- Lets a fingertip work a small slide switch through a slot.
- Datum: centre of the cap's underside; x along the travel, y up, z toward the finger.
- Switch knob: 1.5 mm square, reaching to z = 2; the switch's case ends at z = -0.3. Travel is 1 mm each way from the slot's middle, stopped by the switch.
- Panel: z = 1.2 to 2.7, with a slot 6.6 long and 4 high.
- A hatch closes over it, at either end of the travel. Over the slot's middle its inside slopes from z = 6.5 at y = 1.7 to z = 4.5 at y = -1.7. It also falls toward -x: 2.7 mm from the slot's middle it slopes from z = 6.2 to z = 4.1.
- Crumbs should not fall through the slot. The cap must not come out, and has no fastener.
- Finger force about 5 N. 20,000 a year.

With no fastener allowed, the cap has to be trapped between switch and panel. A flange 9 by 4.4 mm and 1 mm thick does that, with 0.2 mm of play under the panel. At either end of the travel the flange still reaches 0.2 mm past the end of the slot, so crumbs find no open gap.

The post is 3.6 by 3.4 mm. With 1 mm of travel each way it stays 0.5 mm short of the slot's ends, which leaves the stop to the switch. It rises to 5.5 mm, 2.8 mm proud of the panel, and its top slopes down with the hatch. But the top doesn't follow the hatch's fall toward -x, so that end of the travel sets the height: a post of 6 mm would stand 0.2 mm into the hatch there, and one of 5.5 mm stays 0.3 mm clear.

A 1.6 mm square socket, 2 mm deep, fits over the knob. ABS is stiff enough for 5 N and easy to mould at this size. The tool parts at the flange, and the core forms the socket.

The model, in CadQuery:

```python
"""Switch cap."""

import cadquery as cq

CAP_H = 5.5  # clears the hatch at the -x end of the travel, where it is lowest


def side_profile(corners, x0, x1):
    """A prism along x from (y, z) corners."""
    return cq.Workplane("YZ", origin=(x0, 0, 0)).polyline(corners).close().extrude(x1 - x0)


def cap_section(less):
    return cq.Sketch().rect(3.6 - less, 3.4 - less).vertices().fillet(0.5)


base = cq.Workplane("XY").box(9, 4.4, 1, centered=(True, True, False)).edges("|Z").fillet(0.6)
button = (
    cq.Workplane("XY", origin=(0, 0, 1))
    .placeSketch(
        cap_section(0),
        cap_section(0.12).moved(cq.Location(cq.Vector(0, 0, CAP_H - 1))),
    )
    .loft(ruled=True)
)

cap = (
    base.union(button)
    .cut(side_profile([(-2, CAP_H - 2.1), (2.5, CAP_H + 1), (-2, CAP_H + 1)], -3, 3))  # its top follows the hatch
    .cut(cq.Workplane("XY").rect(1.6, 1.6).extrude(2))
)

result = cap
```
